- The stiff inside of a rubber-covered gate for a 150 mm water valve.
- Datum: bore axis meets stem axis, gate shut; x along the pipe, z up.
- Seats: two planes 10° from vertical, at x = ±27 on the axis. Floor: radius 75, its sides leaving at 42°.
- Rubber to allow for: 5 mm on sealing faces, squeezed 0.6 at the seats and 1.2 at the floor; 2.5 elsewhere outside; 2 in recesses. The mould must be able to hold the core.
- Lifting nut, entering along x: T-head 56 × 64 × 14 with its underside at z = 87, neck 48 × 34. It needs 2 mm of float to each side.
- Two guide shoes: 17 wide, 98 long, centred at z = 17, backs at y = ±72, each with two 10 mm pegs 5 long, 48 apart along z.
- Loads: 36.6 kN across the gate, 18.3 at each shoe; at the nut 20 down and 13 up, 80 either way in overload.
- 3,000 a year.

Since rubber will cover every face, the core needs strength but no accuracy. It is sand cast in ductile iron, austempered to EN-GJS-1050-6 with a yield of 700 MPa, then blasted, phosphated and primed, with no machining. The foundry adds copper or nickel to the iron, so that the thick parts harden through. Its outside drafts both ways from the middle plane.

The disc is dished on both sides to save mass, leaving a plate 11 mm thick. As a simply supported disc 170 mm across under 20.7 bar, it sees 1.24 × 2.07 × 85²/11² = 153 MPa, less than a quarter of the iron's yield.

Two wings carry the shoes out at the sides, where the guides are. The head has a T-slot cast right through along x, so the nut slides in and the gate can settle between its seats. It is 2 mm oversize all round for its lining. An 80 kN pull on a stuck gate decides the choice of iron. Each hook takes 40 kN, about 16 mm inward of the middle of a side wall 12 mm thick and 51 long: 6 × 40,000 × 16/(51 × 12²) + 40,000/(51 × 12) = 588 MPa. Common ductile iron yields at about 310 MPa, so its hooks would bend; for the austempered iron it is 84% of yield.

Behind each shoe peg is a dimple 6 mm across. Four mould pins hold the core there, and the pegs later cover the holes they leave.

The part in FreeCAD (millimetres):

```python
"""Wedge core, of austempered ductile iron EN-GJS-1050-6."""

import math

import FreeCAD as App
import Part
from FreeCAD import Vector

DRAFT, ROUND = 1.2, 3  # of the sand castings
BORE = 150
SEAT_HALF = 27
SEAT_ANGLE = 10
RUN_OUT = 42  # angle at which the chamber's sides leave the floor of the bore
GUIDE_T, GUIDE_Y = 10, 76  # guide ribs
WEDGE_R = 85
FLOOR_SQUEEZE, SEAT_SQUEEZE = 1.2, 0.6  # the rubber is drawn free, this far into floor and seats
SEAL_SKIN, SKIN, LINING = 5, 2.5, 2  # rubber on the sealing faces, outside, and in slot and channels
LIP_H = 2.5
DISH_D, DISH_Z, DISH_FLOOR = 121, 5, 8  # they leave an iron plate 11 thick between them
WING_T, WING_Y, WING_TOP = 48, 86, 66  # guide wings, which carry the shoes
HEAD_L, HEAD_W, HEAD_LOW, HEAD_TOP, HEAD_R = 56, 102, 62, 118, 22
SLOT_Z, SLOT_PLAY, SLOT_FLOAT = 87, 0.5, 2  # T-slot for the wedge nut: play above it and to each side
TEE_W = 64
TEE_T = 14
TEE_NECK = 34
SHOE_T = 2
SHOE_L = 98
SHOE_Z = 17
FLANK_PLAY, TIP_PLAY = 1.5, 2  # on the ribs, which stay as cast
PEG_D, PEG_L, PEG_PITCH = 10, 5, 48  # two pegs keep the shoe from sliding along its channel
DIMPLE_D, DIMPLE_DEPTH = 6, 2  # under each peg, which seals it, the mould's pin holds the wedge's core
SHOE_Y = GUIDE_Y - TIP_PLAY - SHOE_T


def mirrored(points):
    """The corners of an outline that is symmetric left and right, from those of its right half."""
    return points + [(-x, y) for x, y in points[::-1] if x]


def path(*corners):
    """Edges along these corners (y, z, radius); those with a radius are right-angled."""
    points = [Vector(0, y, z) for y, z, radius in corners]
    edges, start = [], points[0]
    for i in range(1, len(points) - 1):
        point, radius = points[i], corners[i][2]
        back = (points[i - 1] - point).normalize() * radius
        ahead = (points[i + 1] - point).normalize() * radius
        edges.append(Part.makeLine(start, point + back))
        if radius:
            middle = point + (back + ahead) * (1 - math.sqrt(0.5))
            edges.append(Part.Arc(point + back, middle, point + ahead).toShape())
        start = point + ahead
    edges.append(Part.makeLine(start, points[-1]))
    return edges


def filled(shell):
    """The solid within a closed shell, whose faces are turned outwards."""
    if shell.Volume < 0:
        shell.reverse()
    return Part.Solid(shell)


def drafted(outline, length, draft):
    """A solid from x = 0 to this length, which narrows with the draft.
    The outline is a function that gives its edges for an inset."""
    inset = length * math.tan(math.radians(draft))
    near = outline(0)
    far = [edge.translated(Vector(length, 0, 0)) for edge in outline(inset)]
    faces = [Part.Face(Part.Wire(near)), Part.Face(Part.Wire(far))]
    for a, b in zip(near, far):
        a1, a2 = a.valueAt(a.FirstParameter), a.valueAt(a.LastParameter)
        b1, b2 = b.valueAt(b.FirstParameter), b.valueAt(b.LastParameter)
        if isinstance(a.Curve, Part.Circle):
            angle = math.degrees(a.LastParameter - a.FirstParameter)
            faces.append(Part.makeLine(a1, b1).revolve(a.Curve.Center, a.Curve.Axis, angle))
        else:
            faces.append(Part.Face(Part.makePolygon([a1, a2, b2, b1, a1])))
    return filled(Part.Shell(faces))


def gate_outline(radius, half):
    """Seen along the bore: its floor and two tangents that rise from it, up to the upright sides."""
    a = math.radians(RUN_OUT)
    y, z = radius * math.sin(a), -radius * math.cos(a)
    knee = z + (half - y) * math.tan(a)
    return [
        Part.makeLine(Vector(0, -half, knee), Vector(0, -y, z)),
        Part.Arc(Vector(0, -y, z), Vector(0, 0, -radius), Vector(0, y, z)).toShape(),
        Part.makeLine(Vector(0, y, z), Vector(0, half, knee)),
    ]


def close_top(outline, half, top, radius):
    """Closes an outline with upright sides and a flat top with rounded corners."""
    low = outline[-1].valueAt(outline[-1].LastParameter).z
    return outline + path((half, low, 0), (half, top, radius), (-half, top, radius), (-half, low, 0))


def seat_x(z):
    return SEAT_HALF + z * math.tan(math.radians(SEAT_ANGLE))


def studs(radius, depth, draft):
    """Two round studs at the pitch of the pegs, which widen from their tips at this depth."""
    length = 2 * PEG_L
    wide = radius + length * math.tan(math.radians(draft))
    return [
        Part.makeCone(radius, wide, length, Vector(0, -depth, z), Vector(0, 1, 0))
        for z in (-PEG_PITCH / 2, PEG_PITCH / 2)
    ]


def channel(grow):
    """A guide shoe's outside with its pegs, grown by so much and drawn on past its ends and lips,
    and the two dimples behind it."""
    half = GUIDE_T / 2 + FLANK_PLAY + SHOE_T + grow - 0.05
    flare = 40 * math.tan(math.radians(0.6))
    corners = [
        Vector(x, y, -SHOE_L / 2 - 10)
        for x, y in mirrored([(half, -grow), (half + flare, 40 - grow)])
    ]
    shoe = Part.Face(Part.makePolygon(corners + corners[:1])).extrude(Vector(0, 0, SHOE_L + 20))
    floor_edges = [
        edge
        for edge in shoe.Edges
        if edge.BoundBox.ZLength > SHOE_L and abs(edge.CenterOfMass.y + grow) < 0.01
    ]
    shoe = shoe.makeFillet(3 + grow, floor_edges)
    for stud in studs(PEG_D / 2 + grow, PEG_L + grow, 1):
        shoe = shoe.fuse(stud)
    for stud in studs(DIMPLE_D / 2, PEG_L + grow + DIMPLE_DEPTH, 3):
        shoe = shoe.fuse(stud)
    return shoe.removeSplitter()


def between_seats(inset):
    """The room between the two seats' planes, less so much on each."""
    corners = [
        Vector(x, WING_Y + 10, z)
        for x, z in mirrored([(seat_x(z) - inset, z) for z in (-BORE / 2 - 5, WEDGE_R + 5)])
    ]
    return Part.Face(Part.makePolygon(corners + corners[:1])).extrude(Vector(0, -2 * (WING_Y + 10), 0))


def tee_outline(grow):
    wide, neck, hook = TEE_W / 2 + SLOT_FLOAT + grow, TEE_NECK / 2 + SLOT_FLOAT + grow, SLOT_Z + TEE_T + SLOT_PLAY + grow
    low, top = SLOT_Z - grow, HEAD_TOP + 10
    outer, inner = 1.5 + grow, 3.5 - grow
    return path(
        (neck, top, 0),
        (-neck, top, 0),
        (-neck, hook, inner),
        (-wide, hook, outer),
        (-wide, low, outer),
        (wide, low, outer),
        (wide, hook, outer),
        (neck, hook, inner),
        (neck, top, 0),
    )


def tee_slot(grow):
    """The slot for the wedge nut, grown by so much; it draws both ways from its middle."""
    half = drafted(lambda inset: tee_outline(grow - inset), HEAD_L / 2 + 20, -DRAFT)
    return half.fuse(half.mirror(Vector(0, 0, 0), Vector(1, 0, 0)))


def wedge_form(seal, skin):
    """The wedge's outside, less so much on its sealing faces and so much elsewhere."""
    r, floor = WEDGE_R - skin, BORE / 2 + FLOOR_SQUEEZE - seal

    def body_outline(inset):
        side = r - inset
        gate = gate_outline(floor - inset, side)
        knee = gate[0].valueAt(gate[0].FirstParameter)
        return gate + [
            Part.makeLine(Vector(0, side, knee.z), Vector(0, side, 0)),
            Part.Arc(Vector(0, side, 0), Vector(0, 0, side), Vector(0, -side, 0)).toShape(),
            Part.makeLine(Vector(0, -side, 0), knee),
        ]

    half = drafted(body_outline, 50, DRAFT)

    # guide wings
    def wing_outline(inset):
        side = WING_Y - skin - inset
        gate = gate_outline(floor - LIP_H - 0.5 - inset, side)
        return close_top(gate, side, WING_TOP - skin - inset, 18 - skin - inset)

    wings = drafted(wing_outline, WING_T / 2 - skin, DRAFT)
    end = max(wings.Faces, key=lambda face: face.CenterOfMass.x)
    wings = filled(wings.makeFillet(6 - skin, end.Edges).Shells[0])
    half = half.fuse(wings).common(between_seats(seal - SEAT_SQUEEZE))

    # head for the wedge nut
    def head_outline(inset):
        side = HEAD_W / 2 - skin - inset
        base = [Part.makeLine(Vector(0, -side, HEAD_LOW), Vector(0, side, HEAD_LOW))]
        return close_top(base, side, HEAD_TOP - skin - inset, HEAD_R - skin - inset)

    head = drafted(head_outline, HEAD_L / 2 - skin, DRAFT)

    # dished faces
    dish_r = DISH_D / 2 + skin - 3
    dish = Part.makeCone(
        dish_r,
        dish_r + 40 * math.tan(math.radians(6)),
        40,
        Vector(DISH_FLOOR - skin, 0, DISH_Z),
        Vector(1, 0, 0),
    )
    bottom = min(dish.Faces, key=lambda face: face.CenterOfMass.x)
    dish = dish.makeFillet(ROUND + skin, bottom.Edges)

    half = half.fuse(head).cut(dish).removeSplitter()
    return half.fuse(half.mirror(Vector(0, 0, 0), Vector(1, 0, 0)))


def make_wedge_core():
    core = wedge_form(SEAL_SKIN, SKIN).cut(tee_slot(LINING))
    shoe = channel(LINING).translated(Vector(0, SHOE_Y, SHOE_Z))
    for turn in (0, 180):
        core = core.cut(shoe.rotated(Vector(0, 0, 0), Vector(0, 0, 1), turn))
    return core.removeSplitter()


result = make_wedge_core()
Part.show(result)
```
